In an indexed shifter, this piece locks the cable spool in three positions, 36 degrees apart. Angles run anticlockwise from above, about the spool's axis, with all cable out.

- Driven by the spool: an 11.9 mm spigot with six dogs reaching 8.1 mm radius. One dog is 3.5 mm wide, at 0 degrees; the others are 2.5 mm.
- A holding nose stops teeth at 120 degrees and reaches in to 10.2 mm radius; lifted, it clears 11.9 mm.
- A winding nose pushes clockwise from 48 degrees, reaching in to 9.85 mm.
- A catch nose at 222 degrees stops the ratchet 20 degrees before each lower position.
- After 78 degrees clockwise, it must stop against a 3.1 mm radius eye centred 15.2 mm out at 254 degrees.
- The spool's cable socket hangs into this layer beyond 10.8 mm, from 0.5 mm before the 0 degree line to 6.5 mm after it.
- Height available: 1.6 mm.
- Loads: 1500 N mm from the cable; 4800 N mm at the end stop.
- 300,000 a year, greased.

Everything here fits one flat outline, so the ratchet is pierced and blanked from 1.5 mm 16MnCr5 and case hardened for the sliding noses.

Three teeth are held, three pushed and two caught. One tooth serves twice, which makes seven. Tips at 11.7 mm radius let the lifted holding nose pass; roots at 9.7 mm leave 0.15 mm under the winding nose. Root corners are rounded at 0.4 mm against cracking.

The keyed hole copies the dogs with 0.1 mm of play, and the wide dog lets it fit at one angle only. Turned over, the hole would still take the dogs, but the finger then strikes the cable socket and the ratchet can't seat. Between dogs and tooth roots 1.5 mm of web remains, one sheet thickness, which suits piercing.

The end stop is a finger beside the cable socket. It meets the eye 14.9 mm out with 4800 / 14.9 = 322 N. Its weakest section, 12.3 mm out, is 2.76 mm wide, and bending there is 322 × 2.58 / 1.904 = 436 MPa. Tooth roots under a hard push remain to be tested.

The model, in FreeCAD:

```python
"""Ratchet."""

import math
import FreeCAD as App
import Part
from FreeCAD import Vector

HEAD_SEAT = 2.5
PLATE = 1.5
PIN_R = 15.2
PIN_ANGLES = (161, 254)
STEP = 36
CAUGHT = 20
OVERTRAVEL = 5
ROOT_R = 9.7
TIP_R = 11.7
TOOTH_EDGE = 0.4
RAMP = 19
FIRST_TOOTH = 48
SPIGOT_D, DOGS, DOG_W, KEY_W, DOG_R = 12, 6, 2.6, 3.6, 8.2  # one dog is wider, so that the ratchet fits at one angle only
SPOOL_RIM = 11.8
SOCKET_L = 3
EYE_R = 3.1
CATCH_ANGLE = 222
SPOOL_TURN = 2 * STEP + OVERTRAVEL + 1
TEETH = [*(FIRST_TOOTH + k * STEP for k in range(5)), CATCH_ANGLE + CAUGHT, CATCH_ANGLE + CAUGHT + STEP]


def polar(radius, angle, aside=0):
    c, s = math.cos(math.radians(angle)), math.sin(math.radians(angle))
    return Vector(radius * c - aside * s, radius * s + aside * c, 0)


def half_angle(radius):
    """Half of the angle that a round of this radius, centred PIN_R out, covers, seen from the spool's axis."""
    return math.degrees(math.asin(radius / PIN_R))


CENTRE = Vector(0, 0, 0)


def belt(*wheels):
    """The outline of a belt that runs anticlockwise round wheels (centre, radius); a negative radius makes a hollow."""
    pairs = list(zip(wheels, wheels[1:] + wheels[:1]))
    normals = [
        math.degrees(math.atan2((b - a).y, (b - a).x) - math.acos(round((ra - rb) / (b - a).Length, 12)))
        for (a, ra), (b, rb) in pairs
    ]
    point = wheels[0][0] + polar(wheels[0][1], normals[-1])
    edges = []
    for k, ((a, ra), (b, rb)) in enumerate(pairs):
        turn = (normals[k] - normals[k - 1]) % 360 - 360 * (ra < 0)
        middle = a + polar(ra, normals[k] - turn / 2)
        leaves, lands = a + polar(ra, normals[k]), b + polar(rb, normals[k])
        edges.append(Part.Arc(point, middle, leaves).toShape())
        point = leaves
        if (lands - leaves).Length > 1e-6:
            edges.append(Part.LineSegment(leaves, lands).toShape())
            point = lands
    return Part.Wire(edges)


def dog(width, angle):
    """The hole for one of the spool's dogs."""
    block = Part.makeBox(5, width, PLATE, Vector(DOG_R - 5, -width / 2, 0))
    upright = [e for e in block.Edges if abs(e.tangentAt(e.FirstParameter).z) > 0.9]
    return block.makeFillet(0.8, upright).rotated(Vector(0, 0, 0), Vector(0, 0, 1), angle)


def ratchet_plan():
    """Two teeth are pushed, three held and two caught; the finger meets the catch pawl's eye in top gear."""
    wheels, finger = [], PIN_ANGLES[1] + half_angle(EYE_R) + SPOOL_TURN
    for face in TEETH:
        wheels += [
            (CENTRE, ROOT_R),
            (polar(ROOT_R + 0.8, face - RAMP), -0.8),
            (polar(TIP_R - TOOTH_EDGE, face, -TOOTH_EDGE), TOOTH_EDGE),
            (polar(ROOT_R + TOOTH_EDGE, face, TOOTH_EDGE), -TOOTH_EDGE),
        ]
    wheels += [
        (CENTRE, ROOT_R),
        (polar(PIN_R - 0.4, finger, -6), -6),
        (polar(PIN_R + 0.4, finger, 0.8), 0.8),
        (polar(PIN_R + 0.4, finger, 1.2), 0.8),
        (Vector(SPOOL_RIM - 0.5, HEAD_SEAT - SOCKET_L + 1.2, 0), -1.5),
    ]
    return belt(*wheels)


# The spool's spigot and dogs
dogs = [dog(KEY_W, 0)]
for k in range(1, DOGS):
    dogs.append(dog(DOG_W, k * 360 / DOGS))
spigot = Part.makeCylinder(SPIGOT_D / 2, PLATE).multiFuse(dogs).removeSplitter()

ratchet = Part.Face(ratchet_plan()).extrude(Vector(0, 0, PLATE)).cut(spigot)

result = ratchet
Part.show(result)
```
